Design the panel that fills the frame of a small cupboard door, 60 a year, for rooms that are dry in winter and damp in summer. The frame is 20 mm thick and leaves an opening 208 mm wide and 262 mm high; all round it runs a groove 10 mm deep and 7.2 mm wide, which starts 6.4 mm below the outer face. A lock case lies across the panel's edge by 8.5 mm, level with the frame's inner face, so nothing may stand proud there, and the panel must neither push the frame apart nor drift to one side.

A solid pine panel moves across its grain, so it can't be glued in. With the grain upright, its 224 mm width changes by 224 × 1.1% = 2.5 mm a year, or 1.2 mm at each edge. I leave 2 mm at each side of the grooves, and only 0.5 mm at top and bottom, where the grain hardly moves.

The board is 12 mm thick. Its edges are thinned to a 6.8 mm tongue that slides in the 7.2 mm groove. All the extra thickness is on the outer side, as a raised field with 45 degree bevels. It stays 1.4 mm below the frame's face, and the inner side stays flat and well clear of the lock.

A 0.8 mm pilot hole in the middle of the top and bottom tongues takes a thin pin through each rail. These hold the centre line, so the panel moves equally to both sides.

The part in CadQuery (millimetres):

```python
"""Door panel. Floats in the grooves, with room to swell across its grain; a pin in the middle of each rail keeps it centred.

The origin is the middle of the panel's inner face, 13.4 mm below the frame's outer face; y points up and z outward.
"""

import cadquery as cq

FIT = 0.2  # the tongue is this much under 7 mm and the groove as much over, so that the panel slides
OPEN_W = 340
OPEN_H = 398
TENON_T = 7
GAP = 2
DOOR_W, DOOR_H = OPEN_W - 2 * GAP, OPEN_H - 2 * GAP
DOOR_STILE, DOOR_RAIL = 64, 66
GROOVE = 10
PANEL_W, PANEL_H = DOOR_W - 2 * DOOR_STILE, DOOR_H - 2 * DOOR_RAIL
PANEL_T, PANEL_ROOM, PANEL_END_ROOM, FIELD_MARGIN = 12, 2, 0.5, 18  # fielded outside
TONGUE = TENON_T - FIT
PANEL_PILOT, PANEL_PIN_YS = 0.8, (-(PANEL_H + GROOVE) / 2, (PANEL_H + GROOVE) / 2)

panel = (
    cq.Workplane("XY")
    .box(
        PANEL_W + 2 * (GROOVE - PANEL_ROOM),
        PANEL_H + 2 * (GROOVE - PANEL_END_ROOM),
        TONGUE,
        centered=(True, True, False),
    )
    .faces(">Z")
    .workplane()
    .rect(PANEL_W - 2 * FIELD_MARGIN, PANEL_H - 2 * FIELD_MARGIN)
    .extrude(PANEL_T - TONGUE, taper=45)
    .faces("<Z")
    .workplane()
    .pushPoints([(0, y) for y in PANEL_PIN_YS])
    .hole(PANEL_PILOT)
)

result = panel
```
